This plate carries a 57 kg indoor robot; we need 800 a year. Datum: plate centre, x left, y rear.

On top:
- pillars, M6, (±160, ±145)
- 12 mm guide rods, (±125, ±45), spigots 8.48 × 2.5 long, M6, to stand square
- caster bridges, M5, (±77, ±194 ±26), 400 N each; keep 100 × 78 open at (0, ±194)
- M4 units, (±112, ±170 ±34), (±45, ±105), (±100, 90)
- cover standoffs, M4, (±187, ±187)
- sensors, M3, (±185.4, ±99.2), (±170.4, ±104.6); beams need 16 × 24 at (±195.8, ±151.2), turned 20° outward

Passing through: a 150 × 180 battery at the centre, plugs 30 wide reaching 21 past its front edge, a 14 mm hose at (-117.5, 105), wheels from x = ±150 outward within y ±83, and their carriers at x ±104 to ±146, y ±26, with axle ends that reach in to x = ±98.5.

A hatch hangs below, M4, (±87, ±70). Covers leave 492 mm square, with R126 corners and sides bulged to R896.

The plate ties casters, suspension and battery together, and it is full of holes. I cut it by laser from 4 mm S235, which needs no die and is stiffer than aluminium of that thickness.

Four millimetres also suits the joints. An M4 thread gets nearly six turns, so brackets, box, hatch and cable clips screw straight into the plate. The 2.5 mm spigots of the guide rods end inside it. Their holes have a 0.3 mm lead-in on top. The spigots have only 0.02 mm of play and a laser strays by about 0.1 mm, so these four holes are cut 0.3 mm under size and reamed to 8.5 H7. The rods then locate by their spigots and not by their screws. Pillars, bridges and cover standoffs get clearance holes, as their screws come from below.

The outline is 488 mm wide, which leaves 2 mm to the covers. The wheel bays start at x = 146, 4 mm clear of the wheels, and a smaller notch lets each carrier dip through with 3 mm at its ends. The battery's opening is 153 × 182, with a bay in front for its plugs.

CAD program (CadQuery, mm):

```python
"""Floor plate."""

import math
import cadquery as cq

BASE = (250, 130, 900)
COVER_SCREWS = [(x, y) for x in (-187, 187) for y in (-187, 187)]
FLOOR_T = 4
ROD_SEAT = 8.5
LEAD_IN = 0.3
PILLARS = [(x, y) for x in (-160, 160) for y in (-145, 145)]
LEAK_POST = (-117.5, 105)  # the 14 mm hose comes down through this post, which stands higher up in the robot
BRIDGE_FEET = [(x, y) for x in (-77, 77) for y in (-26, 26)]
BRACKET_FEET = [(x, y) for x in (-112, 112) for y in (-34, 34)]
BOX_FEET = [(x, y) for x in (-45, 45) for y in (-105, 105)]
PLUG_WAY = (40, 22)
BATTERY = (150, 180, 146)
HATCH_SCREWS = [(x, y) for x in (-87, 87) for y in (-70, 70)]
CLIP_STANDS = [(100, 90), (-100, 90)]
BRACKET_Y = 170
NEAR_AIM = (183, 116, 30, 20)  # x and y of the bracket's corner, degrees down, degrees outward; the sensors watch the floor 83 beyond the leading caster and 21 outside the tyres, and backing into its dock at 0.2 m/s the robot stops in 50
FLOOR_SENSOR_X = (-8, 8)
FLOOR_EYE, FLOOR_EYE_AT = (16, 24, 4), 37.5  # the floor plate's slot for a beam
SENSOR_FOOT = 15
WHEEL_R = 82.5
TRACK = 370
COVER_END = -35
BELLY = (52, 10)
ROD_X = 125
ROD_Y = 45
RODS = [(s * ROD_X, s * y) for s in (1, -1) for y in (-ROD_Y, ROD_Y)]
CLAMP = (40, 50, 8)
CASTER_Y = 194
CASTER_WAY = (100, 78, 8)
HOSE = (10, 14)
CLEAR = {3: 3.4, 4: 4.5, 5: 5.5, 6: 6.6}


def plan(outline, inset=0):
    """A rounded square with bulged sides, set in from its outline."""
    half, corner, side = (size - inset for size in outline)
    back = side - half
    centre = (math.sqrt(2 * (side - corner) ** 2 - back ** 2) - back) / 2
    a = centre * side / (side - corner)
    b = math.sqrt(side ** 2 - a ** 2) - back
    m = centre + corner / math.sqrt(2)
    sketch = cq.Workplane("XY").moveTo(b, -a)
    for c, s in ((1, 0), (0, 1), (-1, 0), (0, -1)):
        side_mid, knee, corner_mid, end = (
            (x * c - y * s, x * s + y * c) for x, y in ((half, 0), (b, a), (m, m), (a, b))
        )
        sketch = sketch.threePointArc(side_mid, knee).threePointArc(corner_mid, end)
    return sketch.close()


def opening(width, height, radius, centres):
    """Rounded rectangular cutters through the plate."""
    return (
        cq.Workplane("XY")
        .pushPoints(centres)
        .rect(width, height)
        .extrude(FLOOR_T)
        .edges("|Z")
        .fillet(radius)
    )


def shifted(points, *origins):
    return [(x + ox, y + oy) for ox, oy in origins for x, y in points]


FORE_AND_AFT = ((0, -CASTER_Y), (0, CASTER_Y))
BRACKETS = ((0, -BRACKET_Y), (0, BRACKET_Y))
NEAR_BRACKETS = [
    cq.Location((s * NEAR_AIM[0], end * NEAR_AIM[1], 0), (0, 0, 1), 90 + end * (90 - s * NEAR_AIM[3]))
    for s in (1, -1)
    for end in (1, -1)
]
NEAR_FEET = [
    (place * cq.Location((x, SENSOR_FOOT, 0))).toTuple()[0][:2]
    for place in NEAR_BRACKETS
    for x in FLOOR_SENSOR_X
]
FLOOR_THREADS = shifted(BRACKET_FEET, *BRACKETS) + BOX_FEET + HATCH_SCREWS + CLIP_STANDS

bay_x = TRACK / 2 + COVER_END - 4 + 60
clamp_x = ROD_X + 6

plate = (
    plan(BASE, 6)
    .extrude(FLOOR_T)
    .cut(opening(120, 2 * WHEEL_R + 12, 10, [(-bay_x, 0), (bay_x, 0)]))  # wheel bay
    .cut(opening(CLAMP[0] + 28, BELLY[0] + 6, 8, [(-clamp_x, 0), (clamp_x, 0)]))  # the axle clamp dips in here, and the axle comes out downward
    .cut(opening(BATTERY[0] + 3, BATTERY[1] + 2, 4, [(0, 0)]))
    .cut(opening(PLUG_WAY[0], 2 * PLUG_WAY[1], 4, [(0, -BATTERY[1] / 2)]))
    .cut(opening(*CASTER_WAY, FORE_AND_AFT))
)

eye = opening(*FLOOR_EYE, [(0, -FLOOR_EYE_AT)]).val()
for place in NEAR_BRACKETS:
    plate = plate.cut(cq.Workplane(obj=eye.moved(place)))

for d, centres in (
    (CLEAR[6], PILLARS),
    (CLEAR[5], shifted(BRIDGE_FEET, *FORE_AND_AFT)),
    (CLEAR[4], COVER_SCREWS),
    (4, FLOOR_THREADS),
    (3, NEAR_FEET),
    (HOSE[1] + 2, [LEAK_POST]),
):
    plate = plate.cut(cq.Workplane("XY").pushPoints(centres).circle(d / 2).extrude(FLOOR_T))

result = (
    plate.faces(">Z")
    .workplane(origin=(0, 0, FLOOR_T))
    .pushPoints(RODS)
    .cskHole(ROD_SEAT, ROD_SEAT + 2 * LEAD_IN, 90)
)
```
